A robot's camera head is a bent aluminium hood with a sealed box for two cameras in its front. Wanted: the box's back and bottom, which also hang the hood on two tilting arms. Positions are from the tilt axis, with the head level.

- The arms end in flat faces 76 mm ahead, 75 mm left and right. Each has M4 threads 85 and 115 mm up, and a 4 mm dowel 100 mm up that stands out 7 mm.
- The hood's inside is 113.5 mm from the middle up to 84 mm height. It then narrows to about 101 mm at 138 mm, under a roof at 140.5 mm.
- A front frame, its face 160 mm ahead, stands 53 mm up on this part.
- The camera carrier, 3 mm thick, is clamped against the front of this part by the same arm screws.
- Two cables, 3.5 and 2.5 mm, enter 97 mm left and 72 mm up.
- After repair the hood must return to its place unaided.
- Shocks of 7 g; IP54; 100 a year.

Back and bottom in one sheet save a seam that would lie lowest, where water stands, whenever the head looks up. So this is an L of 3 mm 5052, laser-cut and bent once, then welded into the hood all round. The back is 226.8 mm wide and about 90 mm high. It follows the hood's inside with 0.1 mm for the weld. The floor runs forward to 160 mm, with its top at 53 mm, where the front frame lands.

The back lies flat on the arms' ends, and four 4.5 mm holes pass their screws. The screws have play, so the dowels do the placing: a 4.2 mm round hole on the left, and a slot of 6 × 4.2 mm on the right. The slot takes up error in the 150 mm between the arms but still fixes height and angle. The hood also hangs on the dowels while the screws go in.

A 20 mm hole takes a split grommet with a way for each cable.

The holes for the arms' screws and dowels open into the box, and the slot leaves 1 mm free on either side of its dowel. Only the arm's end covers it, 10 mm wide, with 2 mm of contact beside the slot. Dry, that joint would miss IP54, as splashed water creeps through. So each arm's end gets a thin coat of non-setting sealing compound all round its holes before the hood goes on. The compound stays soft, and the hood still comes off. At each repair the old coat is wiped off, so that the faces seat again, and a fresh one put on.

The model, in CadQuery:

```python
"""Bulkhead."""

from math import hypot

import cadquery as cq

PLATE = 3
THIN = 1.5
SEAM = 0.1  # root gap on each side of a weld
CLEAR = {3: 3.4, 4: 4.5, 5: 5.5, 6: 6.6, 8: 8.4}

HOOD_Z, HOOD_X, BELT_TOP = 142, 115, 84
VISOR_X = 102
GROMMET_HOLE = 20
ARM_X = 75
ARM_SCREWS = (85, 115)
DOWEL_Z = sum(ARM_SCREWS) / 2
DOWEL_HOLE = (4.2, 6)
BULKHEAD_Y = 76
FRAME_Y = 160
BOX_FLOOR = 50
HEAD_WAY = (-97, 72)


def hood_inside(low, gap):
    """The hood's section inside, as (x, z) of its right half from height low."""
    inset = THIN + gap
    x, top = HOOD_X - inset, HOOD_Z - inset
    run, rise = HOOD_X - VISOR_X, HOOD_Z - BELT_TOP
    shift = inset * hypot(run, rise)
    side_z = HOOD_Z - (rise * (x - VISOR_X) + shift) / run
    side_x = VISOR_X + (run * (HOOD_Z - top + 2) - shift) / rise
    return [(x, low), (x, side_z), (side_x, top - 2), (side_x - 2, top)]


def arm_holes(body):
    """For the arms' screws, and a hole and a slot for their dowels: hood and cradle hang on these while the screws go in, and come back to the same aim."""
    front = cq.Workplane("XZ", origin=(0, BULKHEAD_Y, 0))
    screws = (
        front.pushPoints([(x, z) for x in (-ARM_X, ARM_X) for z in ARM_SCREWS])
        .circle(CLEAR[4] / 2)
        .extrude(-PLATE)
    )
    dowel = front.center(-ARM_X, DOWEL_Z).circle(DOWEL_HOLE[0] / 2).extrude(-PLATE)
    slot = front.center(ARM_X, DOWEL_Z).slot2D(DOWEL_HOLE[1], DOWEL_HOLE[0]).extrude(-PLATE)
    return body.cut(screws).cut(dowel).cut(slot)


wall = hood_inside(BOX_FLOOR, SEAM)
floor = cq.Workplane(origin=(0, BULKHEAD_Y, BOX_FLOOR)).box(
    2 * wall[0][0], FRAME_Y - BULKHEAD_Y, PLATE, centered=(True, False, False)
)
part = (
    cq.Workplane("XZ", origin=(0, BULKHEAD_Y, 0))
    .polyline([*wall, *((-x, z) for x, z in reversed(wall))])
    .close()
    .extrude(-PLATE)
    .union(floor)
)

# the bend between wall and floor
part = part.edges(
    cq.selectors.NearestToPointSelector((0, BULKHEAD_Y + PLATE, BOX_FLOOR + PLATE))
).fillet(PLATE)
part = part.edges(
    cq.selectors.NearestToPointSelector((0, BULKHEAD_Y, BOX_FLOOR))
).fillet(2 * PLATE)

part = arm_holes(part)  # the arms' ends shut these, with non-setting sealing compound in the joint
part = part.cut(
    cq.Workplane("XZ", origin=(0, BULKHEAD_Y, 0))
    .center(*HEAD_WAY)
    .circle(GROMMET_HOLE / 2)
    .extrude(-PLATE)
)

result = part
```
